- A decorative plate round the blade nut's opening on the front of a saw's guard.
- Datum: the blade shaft's axis; positions are sideways, then up.
- The opening in the guard is 76 mm across and must stay free for the nut and a socket.
- M4 threads in the guard: 108 either side and 42 down, and one at 58 up in the middle.
- Other screw heads, 7.6 across, stand at 65 either side and 61 up, and at 110 and 196 to the right, 32 up.
- The guard's lower edge is 57 down.
- It meets slurry and a daily hosing, and is seen by every visitor.
- 60 a year.

The plate carries nothing, so looks and rust decide. I use 1.5 mm stainless 304, left bare, since paint would soon wear off in the slurry.

The outline is a symmetrical scroll about 405 wide and 127 high. Its straight lower edge is 55 down, 2 inside the guard's. The crown is narrow enough to pass 7 mm inside the screw heads at 65, and the side arms stay below those at 32 up.

A 96 mm hole leaves a 10 mm border round the guard's opening, so a socket cannot catch on the trim. Three 4.5 mm holes match the M4 threads. Laser cutting makes such curves as easily as straight lines, and the edges are then broken by 0.3 for the hands that change blades.

CAD program (FreeCAD, mm):

```python
"""Lower trim."""

import math
import FreeCAD as App
import Part
from FreeCAD import Vector

EDGE_BREAK = 0.3
LOWER_TRIM_SCREWS = [(-108, -42), (108, -42), (0, 58)]
THICKNESS = 1.5


def symmetric(half):
    """A whole outline from its right half."""
    return half + [(-u, *rest) for u, *rest in half[::-1] if u]


def profile(outline):
    """A face in the XZ plane from (x, z, corner radius) points."""
    points = [Vector(u, 0, v) for u, v, r in outline]
    arcs = []
    for i, (u, v, r) in enumerate(outline):
        corner = points[i]
        before = (points[i - 1] - corner).normalize()
        after = (points[(i + 1) % len(points)] - corner).normalize()
        half_angle = before.getAngle(after) / 2
        setback = r / math.tan(half_angle)
        middle = (before + after).normalize() * (r / math.sin(half_angle) - r)
        arcs.append(Part.Arc(corner + before * setback, corner + middle, corner + after * setback).toShape())
    edges = []
    for i, arc in enumerate(arcs):
        start = arcs[i - 1].valueAt(arcs[i - 1].LastParameter)
        end = arc.valueAt(arc.FirstParameter)
        edges += [Part.LineSegment(start, end).toShape(), arc]
    return Part.Face(Part.Wire(edges))


def hole(d, x, z):
    return Part.makeCylinder(d / 2, THICKNESS + 2, Vector(x, 1, z), Vector(0, -1, 0))


scroll = [(204, -55, 2), (186, -26, 20), (172, 10, 16), (140, 8, 10), (132, -10, 4), (152, -8, 4), (158, -28, 8), (100, -30, 30), (52, 72, 60)]
p = profile(symmetric(scroll)).extrude(Vector(0, -THICKNESS, 0))
p = p.cut(hole(96, 0, 0))

# Break the outline and the large opening on both sides; the screw holes stay sharp
rims = [e for e in p.Edges if abs(e.CenterOfMass.y + THICKNESS / 2) > THICKNESS / 2 - 0.01]
p = p.makeChamfer(EDGE_BREAK, rims)

for x, z in LOWER_TRIM_SCREWS:
    p = p.cut(hole(4.5, x, z))

result = p
Part.show(result)
```
